This end shield joins a servo motor to an oil-filled reducer and holds the shaft's fixed bearing. Heights are from the mounting face, forward positive.

- Reducer: bore 100 H7, 18 mm deep; four M10 on a 205 mm circle at 45°. The motor must jack off.
- Stator housing behind: 180 mm across flats, bore 150 mm; M8 screws at (47, 82) and every 90°, with heads clear of the reducer; 4 mm dowel at (-44, 82).
- Bearing: 80 x 18 mm, front face at -4, in a steel liner 90.1 mm outside and 16.5 mm long.
- Bearing clamp: 124 mm ring, six M5 on a 108 mm circle.
- Seal 35 x 62 x 7, air side at +4.5; a 52 mm collar turns behind it.
- Load: 5.1 kN across at -13, 1.2 kN along, both ways.
- 105 °C; oil-tight.
- 2,000 a year.

The part must centre the reducer, bearing and housing on one axis and keep oil out. At 2,000 a year a gravity die pays. A356 is cast with 1.5 mm of stock on the machined faces, then turned from both sides.

The body is 21 mm thick, so the bearing stands 1 mm proud of its back and the clamp ring can nip it. A shoulder in front takes the opposite thrust. The 15 mm pilot has a groove for a 3 mm O-ring; the 7 mm spigot behind has one for a 2 mm ring.

Pockets between bearing hub and spigot leave an 8 mm floor. Six 12 mm ribs part them and take the clamp's threads. Four notches, 11 mm deep, sink each M8 head and its washer (8 + 2 mm) below the mounting face. Two of the M10 holes are tapped M12 x 1.25 for jacking, and M10 screws still pass through them.

CAD program (CadQuery, mm):

```python
"""Front flange."""

import math
import cadquery as cq

SIDE = 180
BODY_SCREW_AT = (47, 82)
BODY_SCREW = 8
DOWEL_AT = (-44, 82)
DOWEL_D = 4
DOWEL_HOLE = 8
DOWEL_PLAY = 0.1
LEAD_IN, RELIEF = 0.5, 1.5
STOCK = 1.5  # on the cast faces that are machined
CORE_DRAFT = 2
PITCH = {4: 0.7, 5: 0.8, 6: 1, 8: 1.25}
TAP_DRILL = {4: 3.3, 5: 4.2, 6: 5, 8: 6.8}
CLEARANCE = {4: 4.5, 5: 5.5, 6: 6.6, 8: 9}
DRILL_POINT = 140
DRILL_PAST = 3  # pitches of drilled hole under a thread
FLANGE_T, FLANGE_DRAFT = 21, 1.5
FACET_FROM, CORNER, CORNER_R = 49, 82, 8  # two shallow facets draw each corner in
MOUNT_PCD, MOUNT_HOLE = 205, 11  # four M10, ISO 273 medium
JACK_THREAD = 12
FLANGE_EDGE = 0.8  # the bright chamfer round the face and its holes
NOTCH_W, NOTCH_DEPTH = 18, 11
PILOT_D, PILOT_H, PILOT_CHAMFER = 100, 15, 1  # h7, enters the reducer
PILOT_RECESS_D, PILOT_RECESS = 86, 2
PILOT_CORD = 3
X_PILOT_RING = 8.5
SEAL_D, SEAL_W, SEAL_MOUTH_D, X_SEAL = 62, 7, 65, 4.5  # DIN 3760 35 x 62 x 7
THROAT_D = 56
FRONT_SPIGOT_D, SPIGOT_H, SPIGOT_PLAY = 150, 7, 0.1
FRONT_SPIGOT_ID = 142
BODY_CORD, RING_SQUEEZE, RING_ROOM = 2, 0.2, 1.35  # groove depth and width go by the cord
HUB_D, POCKET_FLOOR, POCKET_RIB_W, POCKET_R = 104, 8, 12, 4
FRONT_BEARING = (40, 80, 18, 52.6, 70)  # 6208, fixed
SLIP = 0.02
X_FRONT_BEARING = -22
BEARING_LINER_D = 90
CLAMP_PCD = 108
CLAMP_SCREWS = 6
CLAMP_SCREW = 5
CLAMP_THREAD = 12
CAST_R = 2
HALF = SIDE / 2
X_COLLAR = X_FRONT_BEARING + FRONT_BEARING[2]


def tan(degrees):
    return math.tan(math.radians(degrees))


def polar(radius, degrees):
    return radius * math.cos(math.radians(degrees)), radius * math.sin(math.radians(degrees))


def turned_by(point, degrees):
    c, s = polar(1, degrees)
    return point[0] * c - point[1] * s, point[0] * s + point[1] * c


def pinwheel(point):
    return [turned_by(point, 90 * k) for k in range(4)]


def on_circle(diameter, count, start=0):
    return [polar(diameter / 2, start + 360 * k / count) for k in range(count)]


BODY_SCREWS = pinwheel(BODY_SCREW_AT)
MOUNT_HOLES = on_circle(MOUNT_PCD, 4, 45)
PLAIN_HOLES, JACK_HOLES = MOUNT_HOLES[::2], MOUNT_HOLES[1::2]
CLAMP_HOLES = on_circle(CLAMP_PCD, CLAMP_SCREWS)


def half_section(points):
    """What is revolved about z, from (diameter, z) corners."""
    return cq.Workplane("XZ").polyline([(d / 2, z) for d, z in points]).close()


def point_length(d):
    return d / 2 / tan(DRILL_POINT / 2)


def drill_depth(size, thread):
    return thread + DRILL_PAST * PITCH[size]


def drilled(d, depth):
    """A blind hole from z = 0 up, with the drill's point."""
    return half_section([(0, 0), (d, 0), (d, depth), (0, depth + point_length(d))]).revolve()


def tapped(size, thread):
    """A blind tapped hole from z = 0 up."""
    thread_bore = cq.Workplane("XY").circle(size / 2).extrude(thread)
    return drilled(TAP_DRILL[size], drill_depth(size, thread)).union(thread_bore)


def ring_groove(d, cord, middle):
    """An O-ring's groove in a spigot of diameter d: root diameter, lower and upper flank."""
    return d - 2 * cord * (1 - RING_SQUEEZE), middle - cord * RING_ROOM / 2, middle + cord * RING_ROOM / 2


def groove_section(d, root, low, high):
    return half_section([(root, low), (d + 2, low), (d + 2, high), (root, high)])


def flange_outline():
    points = [turned_by(p, 90 * k) for k in range(4) for p in ((HALF, FACET_FROM), (CORNER, CORNER), (FACET_FROM, HALF))]
    return (
        cq.Sketch()
        .polygon(points + points[:1])
        .vertices(">(1,1,0) or <(1,1,0) or >(1,-1,0) or <(1,-1,0)")
        .fillet(CORNER_R)
        .reset()
    )


def flange_pockets():
    """Between the bearing's hub and the spigot, parted by ribs that take the clamp plate's screws."""
    pockets = cq.Sketch().circle(FRONT_SPIGOT_ID / 2 - 3 * STOCK).circle(HUB_D / 2, mode="s")
    for k in range(CLAMP_SCREWS // 2):  # each bar leaves two opposite ribs
        pockets = pockets.rect(FRONT_SPIGOT_ID, POCKET_RIB_W, angle=360 * k / CLAMP_SCREWS, mode="s")
    return pockets.vertices().fillet(POCKET_R).reset()


def flange_casting():
    back, lean = -FLANGE_T - STOCK, 2 * tan(CORE_DRAFT)
    pilot, spigot, inner = PILOT_D + 2 * STOCK, FRONT_SPIGOT_D + 2 * STOCK, FRONT_SPIGOT_ID - 2 * STOCK
    seat, throat, mouth = BEARING_LINER_D - 2 * STOCK, THROAT_D - 2 * STOCK, SEAL_D - 2 * STOCK
    plate = (
        cq.Workplane("XY", origin=(0, 0, STOCK))
        .placeSketch(flange_outline())
        .extrude(back - STOCK, taper=FLANGE_DRAFT)
    )
    front = half_section([(0, 0), (pilot + lean * (PILOT_H + STOCK), 0), (pilot, PILOT_H + STOCK), (0, PILOT_H + STOCK)]).revolve()
    rear = half_section([(inner - lean * SPIGOT_H, back), (spigot + lean * SPIGOT_H, back), (spigot, back - SPIGOT_H), (inner, back - SPIGOT_H)]).revolve()
    bore = half_section([(0, back), (seat, back), (seat - lean * FRONT_BEARING[2], X_COLLAR - STOCK), (throat, X_COLLAR - STOCK), (throat - 1, STOCK), (throat, X_SEAL + STOCK),
                         (mouth - 1, X_SEAL + STOCK), (mouth, PILOT_H + STOCK), (0, PILOT_H + STOCK)]).revolve()
    pockets = (
        cq.Workplane("XY", origin=(0, 0, back))
        .placeSketch(flange_pockets())
        .extrude(-back - POCKET_FLOOR, taper=CORE_DRAFT)
        .faces(">Z")
        .edges()
        .fillet(CAST_R)
    )
    return plate.union(front).union(rear).cut(bore).cut(pockets)


SWING = 240
FRONT_FIT_D = FRONT_SPIGOT_D - SPIGOT_PLAY
FLANGE_FRONT = [(PILOT_D - 2 * PILOT_CHAMFER, PILOT_H), (PILOT_D - SLIP, PILOT_H - 1.5 * PILOT_CHAMFER), (PILOT_D - SLIP, 0), (SWING, 0)]
FLANGE_MOUTH = [(PILOT_RECESS_D, PILOT_H), (PILOT_RECESS_D, PILOT_H - PILOT_RECESS), (SEAL_MOUTH_D, PILOT_H - PILOT_RECESS),
                (SEAL_D, X_SEAL + SEAL_W), (SEAL_D, X_SEAL), (THROAT_D, X_SEAL)]
FLANGE_BORE = [(FRONT_SPIGOT_ID, -FLANGE_T - SPIGOT_H), (FRONT_SPIGOT_ID, -FLANGE_T), (BEARING_LINER_D + 2 * LEAD_IN, -FLANGE_T), (BEARING_LINER_D, LEAD_IN - FLANGE_T),
               (BEARING_LINER_D, X_COLLAR), (FRONT_BEARING[4], X_COLLAR), (FRONT_BEARING[4], X_COLLAR + RELIEF), (THROAT_D, X_COLLAR + RELIEF)]
FLANGE_BACK = [(FRONT_FIT_D - 2 * LEAD_IN, -FLANGE_T - SPIGOT_H), (FRONT_FIT_D, LEAD_IN - FLANGE_T - SPIGOT_H), (FRONT_FIT_D, -FLANGE_T), (SWING, -FLANGE_T)]
PILOT_GROOVE = ring_groove(PILOT_D, PILOT_CORD, X_PILOT_RING)
FRONT_GROOVE = ring_groove(FRONT_SPIGOT_D, BODY_CORD, -FLANGE_T - SPIGOT_H / 2)

machined = half_section([*FLANGE_FRONT, *FLANGE_BACK[::-1], *FLANGE_BORE, *FLANGE_MOUTH[::-1]]).revolve()
flange = (
    flange_casting()
    .intersect(machined)
    .cut(groove_section(PILOT_D, *PILOT_GROOVE).revolve())
    .cut(groove_section(FRONT_SPIGOT_D, *FRONT_GROOVE).revolve())
)

# the chamfer round the face
face_edge = cq.Workplane("XY", origin=(0, 0, -FLANGE_EDGE))
chamfered = face_edge.placeSketch(flange_outline()).extrude(FLANGE_EDGE, taper=45)
flange = flange.cut(face_edge.rect(SWING, SWING).extrude(FLANGE_EDGE).cut(chamfered))

# the body screws' notches, open to the rim
notch = (
    cq.Workplane("XY")
    .center(BODY_SCREW_AT[0], BODY_SCREW_AT[1] + NOTCH_W / 2)
    .slot2D(2 * NOTCH_W, NOTCH_W, 90)
    .extrude(-NOTCH_DEPTH)
)
for k in range(4):
    flange = flange.cut(notch.rotate((0, 0, 0), (0, 0, 1), 90 * k))

flange = flange.copyWorkplane(cq.Workplane("XY"))
for places, d in ((PLAIN_HOLES, MOUNT_HOLE), (JACK_HOLES, JACK_THREAD)):
    flange = flange.pushPoints(places).cskHole(d, MOUNT_HOLE + 2 * FLANGE_EDGE, 90)
flange = flange.pushPoints(BODY_SCREWS).hole(CLEARANCE[BODY_SCREW])

clamp_hole = tapped(CLAMP_SCREW, CLAMP_THREAD)
for x, y in CLAMP_HOLES:
    flange = flange.cut(clamp_hole.translate((x, y, -FLANGE_T)))
flange = flange.cut(drilled(DOWEL_D + DOWEL_PLAY, DOWEL_HOLE).translate((*DOWEL_AT, -FLANGE_T)))

result = flange
```
